This open case holds a feeder's mains-fed control board, with no earth available, so no metal may lead from inside to outside. Its datum is the centre of its underside, which lies on a sloping steel plate; x runs up the slope. Four 2.9 mm tapping screws enter 6.5 mm from below at x = -42 and 20, y = ±13. The board, 88 × 51 mm with an 8.5 mm square notch in each of the two corners by the lid's screws, sits 10 mm up on 2.2 mm screws at (-41, 21), (-31, -21), (38, -21) and (40, 12), with 35 mm clear above it. The lid, 102 × 60 mm, has 2.2 mm screws at (-41, -23.5) and (41, 23.5). Snap-in cable bushings for 10 × 8.8 mm double-D holes and 3 mm walls sit 26 mm up, at y = 10 in the lower end and y = -10 in the upper. A hand may press 150 N on the rim. Yearly need: 1,000.

The case itself is the insulation, so it is moulded in flame-retardant ABS. The walls are 3 mm, as the bushings need, with 0.6 degrees of draft. It is 47.6 mm high, which leaves 36 mm above the board.

The screws from the plate end in blind bosses, 9 mm high. Their pilots are 7.2 deep, so 1.8 mm of plastic closes each one and no metal enters. The bosses stop 1 mm under the board, which rests on four posts of its own.

Two corner posts carry the lid. They are cored from below up to the last 6 mm, which keeps their walls near 1.5 mm and avoids sink marks; the screws bite in the solid top.

The two double-D holes are milled after moulding, with 0.1 mm of play. Moulded in, they would need slides in the tool. The flats keep the bushings from turning.

The model, in CadQuery:

```python
"""Box."""

import cadquery as cq

BOX_L = 102
BOX_W = 60
BOX_H = 47.6
BOX_WALL = 3
BOX_R = 1.5
DRAFT = 0.6
LID_SCREWS = [(-41, -23.5), (41, 23.5)]
POST_L, POST_W, POST_CORE, POST_GRIP, PILOT_D = 4.5, 9, 6, 6, 1.7  # corner posts, cored from below
POSTS = [(x + s * POST_L / 2, y) for s, (x, y) in zip((-1, 1), LID_SCREWS)]
BOX_SCREWS = [(x, y) for x in (-42, 20) for y in (-13, 13)]
BOSS_D, BOSS_H, BOSS_PILOT, BOSS_DEPTH = 6, 9, 2.3, 7.2  # blind, so that no metal passes the wall
GRIP_D = 10
GRIP_FLATS = 8.8
GRIP_PLAY = 0.1
GRIP_Y = -10
GRIP_Z = 26
BOARD_Z = 10
BOARD_SCREWS = [(-41, 21), (-31, -21), (38, -21), (40, 12)]  # uneven, so that the board fits one way only
BOX_GRIPS = [(-BOX_L / 2, -GRIP_Y, GRIP_Z), (BOX_L / 2, GRIP_Y, GRIP_Z)]

double_d = (
    cq.Sketch()
    .circle((GRIP_D + GRIP_PLAY) / 2)
    .rect(GRIP_FLATS + GRIP_PLAY, 2 * GRIP_D, mode="i")
)

milled = True

outline = cq.Sketch().rect(BOX_L, BOX_W).vertices().fillet(BOX_R)
cavity = cq.Sketch().rect(BOX_L - 2 * BOX_WALL, BOX_W - 2 * BOX_WALL).vertices().fillet(BOX_R)

bottom = cq.Workplane("XY")
floor = cq.Workplane("XY", origin=(0, 0, BOX_WALL))
top = cq.Workplane("XY", origin=(0, 0, BOX_H))

box = (
    top.placeSketch(outline)
    .extrude(-BOX_H, taper=DRAFT)
    .cut(top.placeSketch(cavity).extrude(BOX_WALL - BOX_H, taper=DRAFT))
)
box = box.faces(cq.selectors.NearestToPointSelector((0, 0, BOX_WALL))).edges().fillet(0.8)

box = (
    box.union(floor.pushPoints(POSTS).slot2D(POST_L + POST_W, POST_W).extrude(BOX_H - BOX_WALL, taper=DRAFT))
    .cut(bottom.pushPoints(POSTS).slot2D(POST_L + POST_CORE, POST_CORE).extrude(BOX_H - POST_GRIP, taper=DRAFT))
    .cut(bottom.pushPoints(LID_SCREWS).circle(PILOT_D / 2).extrude(BOX_H + 1))
)

box = box.union(floor.pushPoints(BOARD_SCREWS).circle(2.7).extrude(BOARD_Z - BOX_WALL, taper=1)).cut(
    cq.Workplane("XY", origin=(0, 0, BOARD_Z))
    .pushPoints(BOARD_SCREWS)
    .circle(PILOT_D / 2)
    .extrude(BOX_WALL - BOARD_Z, taper=DRAFT)
)

box = box.union(floor.pushPoints(BOX_SCREWS).circle(BOSS_D / 2).extrude(BOSS_H - BOX_WALL, taper=1)).cut(
    bottom.pushPoints(BOX_SCREWS).circle(BOSS_PILOT / 2).extrude(BOSS_DEPTH, taper=DRAFT)
)

if milled:
    for grip in BOX_GRIPS:
        box = box.cut(cq.Workplane("YZ", origin=grip).placeSketch(double_d).extrude(BOX_WALL + 1, both=True))

result = box
```
